- Takes the drive from a tube in a robot's forearm to a small mitre gear in its wrist.
- Datum: the wrist's bend axis; distances run back toward the forearm.
- Mitre gear: bore 17, from 20 to 38 mm, 5 mm keyway, held by a washer and an M6 screw.
- Ball bearings: 17 × 35 × 10 at 38 to 48, and 17 × 26 × 5 at 293 to 298. An M17 × 1 nut behind the second takes out their play.
- The drive tube ends at 325. Its internal spline, 29 teeth, module 0.5, nominal 16, reaches back to 349; then comes a 14 mm bore. It is joined blind.
- Between the bearings the shaft runs in a 22 mm bore.
- Peak torque 45 N m, reversing; up to 2,970 rpm; grease.
- Make 200 a year.

Gear, both bearings and nut all have a 17 mm bore, so the shaft is ground 17 mm bar for most of its 339 mm, and the seats need no further work. It leaves 2.5 mm all round in the bore.

Only the rear end is turned down, for the spline, which is 15.8 mm over its tips. A 13 mm neck in front of the teeth gives the hob room to run out. That neck is the weakest section: 45 N m over 431 mm³ is 104 MPa in shear, which is why the bar is 42CrMo4 and not plain carbon steel. Behind the teeth a plain nose, 13 mm across and 10 long, finds the tube's bore before the teeth meet.

At the front are a closed keyseat, 5 × 16 mm and 3 deep, and an M6 thread in the end for the gear's screw. The nut's M17 × 1 thread, cut behind the second bearing, is not drawn.

It stays bare steel, and oil protects it until it is greased.

The model, in CadQuery:

```python
"""Twist shaft. z = 0 is the wrist's bend axis and z runs forward, so the brief's distances are negative here."""

import math
import cadquery as cq

FOREARM_LENGTH = 1282
EDGE = 0.5
SPLINE_MODULE, SPLINE_SHIFT, SPLINE_PLAY, SPLINE_NOSE, RUN_OUT = 0.5, 0.3, 0.02, 10, 12  # involute splines, centred on their flanks; their tips are 0.2 under the nominal size
PITCH = {6: 1}
TAP_DRILL = {6: 5}
DRILL_POINT = math.tan(math.radians(31))


def spun(points):
    """Points (r, z) revolved about z."""
    return cq.Workplane("XZ").polyline(points).close().revolve(360, (0, 0, 0), (0, 1, 0))


def end_hole(z, m):
    depth = 2 * m + 2
    r, bottom = TAP_DRILL[m] / 2, z - depth - 3 * PITCH[m]
    return spun([
        (0, z + 1), (m / 2, z + 1), (m / 2, z - depth), (r, z - depth),
        (r, bottom), (0, bottom - r * DRILL_POINT),
    ])


def tooth_gap(teeth, module, backlash, shift=0, depth=2.4):
    """One flank of a tooth gap that is centred on +x, from the root to past the tip, as (r, angle)."""
    pitch_r, alpha = teeth * module / 2, math.radians(20)
    base, root = pitch_r * math.cos(alpha), pitch_r + (shift - 1.25) * module
    involute = lambda r: math.tan(math.acos(min(base / r, 1))) - math.acos(min(base / r, 1))
    half = ((math.pi - 4 * shift * math.tan(alpha)) * module + backlash) / 4 / pitch_r - involute(pitch_r)
    return [(r, half + involute(r)) for r in (root + module * depth * k / 4 for k in range(5))]


def spline_gaps(d, z0, z1):
    count = round(d / SPLINE_MODULE) - 3
    side = tooth_gap(count, SPLINE_MODULE, SPLINE_PLAY, SPLINE_SHIFT, 2.5)
    left, right = ([(r * math.cos(a), way * r * math.sin(a)) for r, a in side] for way in (1, -1))
    groove = (
        cq.Workplane("XY", origin=(0, 0, z0 - 0.1))
        .spline(right)
        .lineTo(*left[-1])
        .spline(left[-2::-1], includeCurrent=True)
        .close()
        .extrude(z1 - z0 + 0.2)
        .val()
    )
    return cq.Compound.makeCompound([
        groove.rotate(cq.Vector(0, 0, 0), cq.Vector(0, 0, 1), (k + 0.5) * 360 / count)
        for k in range(count)
    ])


SMALL_MITRE_WEB, SMALL_MITRE_BACK = 20, 38  # bought gears, module 2.5, apex at the origin; keyways to DIN 6885
KEY_WIDTH, KEY_LENGTH, KEY_DEPTH = 5, 16, 3
TUBE_END, TUBE_SPLINE, TUBE_GRIP = 957, 16, 24
SHAFT_D = 17

end = TUBE_END - FOREARM_LENGTH
grip = end - TUBE_GRIP
start = grip - SPLINE_NOSE
shoulder = end + RUN_OUT
front = -SMALL_MITRE_WEB
neck_r, spline_r, shaft_r = (TUBE_SPLINE - 3) / 2, (TUBE_SPLINE - 0.2) / 2, SHAFT_D / 2

shaft = spun([
    (0, start),
    (neck_r - EDGE, start),
    (neck_r, start + EDGE),
    (neck_r, grip),
    (spline_r - EDGE, grip),
    (spline_r, grip + EDGE),
    (spline_r, end - EDGE),
    (spline_r - EDGE, end),
    (neck_r, end),
    (neck_r, shoulder),
    (shaft_r - EDGE, shoulder),
    (shaft_r, shoulder + EDGE),
    (shaft_r, front - EDGE),
    (shaft_r - EDGE, front),
    (0, front),
])

keyseat = (
    cq.Workplane("YZ", origin=(shaft_r - KEY_DEPTH, 0, -SMALL_MITRE_BACK + 8.5))
    .slot2D(KEY_LENGTH, KEY_WIDTH, 90)
    .extrude(10)
)

result = (
    shaft
    .cut(end_hole(front, 6))
    .cut(keyseat)
    .cut(spline_gaps(TUBE_SPLINE, grip, end))
)
```
